A cylinder shifts a machine sideways on its front axle through an arm, and the arm needs a stiffener. We build 200 a year, one stiffener each.

Measure from the axle's axis and the arm's centre plane. The arm is a 20 mm plate, 56 mm high, reaching back to the piston rod at 300 mm. It stands on a sleeve of 76 mm outside diameter that runs from 10 mm right of the plane to 100 mm left. Both are S355.

The stiffener goes on the left. There the cylinder's barrel can come alongside, its flank 275 mm behind the axle. Between 240 and 248 mm behind the axle the arm passes a slotted wall, whose left edge comes within 28 mm of the plane.

The rod pushes the arm to the right. The tyres slip at about 10.4 kN; against a kerb the cylinder can reach 22.6 kN.

Alone, the arm would see 10.4 kN × 262 mm at the sleeve on a section of 3,730 mm³: 730 MPa. It needs depth there and hardly any near the rod, so the stiffener is a tapered plate lying flat at the axle's height.

It is laser-cut from 20 mm S355, to weld to its neighbours. It is 85 mm deep at the sleeve and stops 5 mm short of the sleeve's end, which leaves a ledge for the weld. It narrows to 6 mm at its tip, 265 mm behind the axle, 10 mm clear of the barrel. At the wall its edge is 24.7 mm from the plane, so 3.3 mm remain to the slot.

The highest stress lies in the narrow part, some 235 mm behind the axle: about 117 MPa when the tyres slip. Against a kerb it reaches about 255 MPa, and S355 of this thickness yields at 345 MPa. A 10 mm plate would reach about 410 MPa against a kerb, some 55 MPa beyond its yield point. The slot and the barrel leave little room for more depth there, but the plate can be thicker, as the arm beside it is 56 mm high. So it is 20 mm thick, like the arm, and centred on the axle's height.

The model, in build123d:

```python
"""Shift gusset."""

import math
from build123d import *

def polar(radius, degrees, centre=(0, 0)):
    return centre[0] + radius * math.cos(math.radians(degrees)), centre[1] + radius * math.sin(math.radians(degrees))


def bearing_of(a, b):
    return math.degrees(math.atan2(b[1] - a[1], b[0] - a[0]))


TYRE_D = 380
AXLE = (1450, TYRE_D / 2)
AXLE_BOSS_D = 76
SHIFT_ARM_T = 20
SLEEVE_D = AXLE_BOSS_D
SLEEVE_L = 110
GUSSET_X = 1185


def contour(*nodes):
    """The face inside a string drawn anticlockwise round corners (x, y) and discs (x, y, r); a negative r is a hollow."""
    nodes = [(n[:2], n[2] if len(n) > 2 else 0) for n in nodes]
    runs = [bearing_of(a, b) - math.degrees(math.acos((ra - rb) / math.dist(a, b))) for (a, ra), (b, rb) in zip(nodes, nodes[1:] + nodes[:1])]
    edges = []
    for k, (centre, r) in enumerate(nodes):
        come, go, (after, r_after) = runs[k - 1], runs[k], nodes[(k + 1) % len(nodes)]
        if r:
            sweep = (go - come) % 360 if r > 0 else -((come - go) % 360)
            edges.append(Edge.make_three_point_arc(*(polar(r, come + f * sweep, centre) for f in (0, 0.5, 1))))
        edges.append(Edge.make_line(polar(r, go, centre), polar(r_after, go, after)))
    return Face(Wire(edges))


root, tip, arm = -SLEEVE_D / 2, GUSSET_X - AXLE[0], SHIFT_ARM_T / 2
with BuildPart() as gusset:
    with BuildSketch():
        add(contour((tip, arm), (root, arm), (root, SLEEVE_L - arm - 5), (tip, arm + 6)))
    extrude(amount=SHIFT_ARM_T / 2, both=True)  # as thick as the arm, to bear the cylinder's full push against a kerb

result = gusset.part
```
